A gas cylinder stands in our cart, and something must steady its collar when the cart is rolled. Take a level hinge axis as datum, 33 mm in front of an upright panel. On it are two upright ears, 1.2 mm thick and 210 mm apart, with 6 mm holes.

The collar is 190 mm across. Its near edge is 69 mm from the axis and its far edge 259. Measured along the axis, its centre lies 16 mm from the midpoint between the ears, toward the front of the cart. The retainer comes down round it from above.

Allow 35 N any way at the collar. A separate tie will be welded across the retainer 60 mm from the axis.

While the cylinder is changed, the retainer has to stay up by itself. The ceiling is 294 mm above the axis. It must come off for repair, without special tools. Damp air, bare hands, 10,000 a year.

A bail of 5 mm mild steel wire goes round the collar in one piece, bent on a CNC machine, and zinc plated once the tie is welded on. Inside it is 205 mm wide, 7.5 mm clear on each side.

It is 290 mm long. Raised, it passes upright and leans on the panel at 6 degrees, because the hinge stands 33 mm off. It stays there by its own weight and still clears the ceiling.

Both hinge stubs point the same way, so the bail slips into the two ears in one sideways move. That offsets the stubs from the legs, which suits the 16 mm between collar and ears. Two 1.6 mm holes across each stub take cotter clips on either side of the ear, with 1 mm of play.

A sideways push of 35 N acts 164 mm from the axis, so each ear also loads its stub along the leg, with 35 x 164 / 210 = 27 N, 16 mm beside it. If one leg takes the whole 35 N, it bends most at the tie: (35 x 60 + 27 x 16) / 12.3 = 206 MPa, against the wire's 235. The loop beyond the tie bends as well, so the sideways load is still to be tested. The far corners have a 40 mm radius.

The model, in FreeCAD:

```python
"""Retainer."""

import FreeCAD as App
import Part
from FreeCAD import Vector

STRIP_T = 1.2
BAIL_D, BAIL_W, BAIL_L, BAIL_R, BAIL_CORNER, BAIL_STUB = 5, 210, 290, 7.5, 40, 18  # falls round a collar of 190
COTTER_D, COTTER_PLAY, EAR_X = 1.6, 1, 16  # EAR_X: from each leg of the bail to the ear that takes its stub
COTTER_X = [EAR_X + s * (STRIP_T / 2 + COTTER_PLAY + COTTER_D / 2) for s in (-1, 1)]  # a cotter pin on either side of each ear
SIDES = (-1, 1)
BAIL_LEG = BAIL_L - BAIL_CORNER - BAIL_R
BAIL_START = Vector(BAIL_W / 2 + BAIL_R + BAIL_STUB, 0, 0)
COTTER_SPOTS = [Vector(s * BAIL_W / 2 + x, 0, -BAIL_D) for s in SIDES for x in COTTER_X]


def line(start, end):
    return Part.LineSegment(start, end).toShape()


def bend(start, end, centre):
    """Quarter circle from start to end."""
    out = (start - centre) + (end - centre)
    out.normalize()
    return Part.Arc(start, centre + out * (start - centre).Length, end).toShape()


p1 = BAIL_START + Vector(-BAIL_STUB, 0, 0)
p2 = p1 + Vector(-BAIL_R, -BAIL_R, 0)
p3 = p2 + Vector(0, -BAIL_LEG, 0)
p4 = p3 + Vector(-BAIL_CORNER, -BAIL_CORNER, 0)
p5 = p4 + Vector(-(BAIL_W - 2 * BAIL_CORNER), 0, 0)
p6 = p5 + Vector(-BAIL_CORNER, BAIL_CORNER, 0)
p7 = p6 + Vector(0, BAIL_LEG, 0)
p8 = p7 + Vector(BAIL_R, BAIL_R, 0)
p9 = p8 + Vector(BAIL_STUB, 0, 0)

bail_path = Part.Wire([
    line(BAIL_START, p1),
    bend(p1, p2, Vector(p1.x, p2.y, 0)),
    line(p2, p3),
    bend(p3, p4, Vector(p4.x, p3.y, 0)),
    line(p4, p5),
    bend(p5, p6, Vector(p5.x, p6.y, 0)),
    line(p6, p7),
    bend(p7, p8, Vector(p8.x, p7.y, 0)),
    line(p8, p9),
])

cotter_holes = [Part.makeCylinder(COTTER_D / 2, 2 * BAIL_D, spot) for spot in COTTER_SPOTS]

profile = Part.Wire([Part.makeCircle(BAIL_D / 2, BAIL_START, Vector(1, 0, 0))])
bail = bail_path.makePipeShell([profile], True, False).cut(cotter_holes)

result = bail
Part.show(result)
```
